- The outer side wall, all round, of a low warehouse robot. Datum: robot's centre, floor z 0, rear +x.
- Below it: a contact bumper, 800 x 564 mm over all, top at z 48. It must touch obstacles first.
- Inside: a deck, 750 x 523 mm with 60 mm corners, from z 140 to 193. Sockets and switches in its ends reach down to z 153 and must stay free.
- Wheels: 125 mm, axle at x 0, z 62.5; outer faces at y ±268, with 100 mm caps to y ±270. On an uneven floor they ride up to 7 mm higher or lower. They must come off sideways with the wall in place.
- Rear: two charging blades, 36 mm wide, fill z 69.5 to 105.5. Their block is held by four M4 screws at y ±66, z 87.5 ±30.
- Fixing: eight sheet steel tabs, spot-welded to the wall's inner face near its lower edge and screwed down to the frame.
- People handle the edges.
- 200 a year, painted grey.

At 200 a year a press tool or a large moulding is out, so the wall is one laser-cut band of 1.5 mm sheet steel. It is rolled at four corners of 70 mm radius and welded shut at the front.

It measures 780 x 544 mm, so the bumper stands about 10 mm proud. The inner face is at y 270.5, just outside the wheel caps. The lower edge at z 50 clears the bumper by 2 mm.

The top edge is one arc, z 185 in the middle and z 145 at the ends, where it passes under the sockets. The wheel openings have a radius of 66 mm about the axle, 3.5 mm more than the wheel in its middle position. They flare into the lower edge. A wheel that has risen 7 mm overlaps the opening's top by 3.5 mm; it runs free, 2.5 mm inside the wall, but can't come out. So the robot is jacked up first: the wheel then hangs 7 mm low and comes out sideways, at least 5 mm clear of the wall.

At the rear a 56 x 50 mm window passes the blades, with four 4.5 mm holes round it. The top and lower edges are brushed to a 0.3 mm break for people's hands.

CAD program (build123d, mm):

```python
"""Shell wall."""

from build123d import *

def quad(x, y):
    return [(-x, -y), (-x, y), (x, -y), (x, y)]


CLEAR = {3: 3.4, 4: 4.5, 5: 5.5, 6: 6.6, 8: 9.0}
EDGE_BREAK = 0.3
WHEEL_D = 125
AXLE_Z = WHEEL_D / 2
SHELL_L, SHELL_W, SHELL_R, SHELL_T = 780, 544, 70, 1.5
SHELL_Z, SHELL_END_Z, SHELL_TOP = 50, 145, 185
CROWN_R = (SHELL_L / 2) ** 2 / (2 * (SHELL_TOP - SHELL_END_Z)) + (SHELL_TOP - SHELL_END_Z) / 2
CUTOUT_R = 66
CUTOUT_FLARE = 38
CORNER_X, CORNER_Y = SHELL_L / 2 - SHELL_R, SHELL_W / 2 - SHELL_R
CHARGE_H = 75
CHARGE_HOLES = quad(66, 30)
CHARGE_Z = SHELL_Z + CHARGE_H / 2
CHARGE_WINDOW = (56, 50)


def band(radius, thickness, x=CORNER_X, y=CORNER_Y):
    """A closed band round the four corner centres; radius is the outer one."""
    with BuildSketch() as sketch:
        RectangleRounded(2 * (x + radius), 2 * (y + radius), radius)
        inner = radius - thickness
        RectangleRounded(2 * (x + inner), 2 * (y + inner), inner, mode=Mode.SUBTRACT)
    return sketch.sketch


def crown(drop=0):
    """All that lies under the shell's arched top edge, seen from the side."""
    with BuildSketch(Plane.XZ) as side:
        with Locations((0, SHELL_TOP - CROWN_R)):
            Circle(CROWN_R - drop)
    return side.sketch


with BuildPart() as wall:
    extrude(Pos(0, 0, SHELL_Z) * band(SHELL_R, SHELL_T), SHELL_TOP - SHELL_Z + 1)
    extrude(crown(), SHELL_W, both=True, mode=Mode.INTERSECT)
    with BuildSketch(Plane.XZ) as cutout:
        with Locations((0, AXLE_Z)):
            Circle(CUTOUT_R)
        Rectangle(4 * CUTOUT_R, SHELL_Z, align=(Align.CENTER, Align.MIN))
        fillet([v for v in cutout.vertices() if abs(v.Y - SHELL_Z) < 0.01 and abs(v.X) < CUTOUT_R], CUTOUT_FLARE)
    extrude(amount=SHELL_W, both=True, mode=Mode.SUBTRACT)
    top = wall.faces().sort_by(Axis.Z)[-1]
    hem = [edge for edge in wall.edges() if edge.bounding_box().max.Z < AXLE_Z + CUTOUT_R + 1 and edge.length > 2 * SHELL_T]
    chamfer(top.edges() + hem, EDGE_BREAK)
    with BuildSketch(Plane.YZ.offset(SHELL_L / 2)):
        with Locations((0, CHARGE_Z)):
            RectangleRounded(*CHARGE_WINDOW, 4)
            with Locations(CHARGE_HOLES):
                Circle(CLEAR[4] / 2)
    extrude(amount=-SHELL_T, mode=Mode.SUBTRACT)

result = wall.part
```
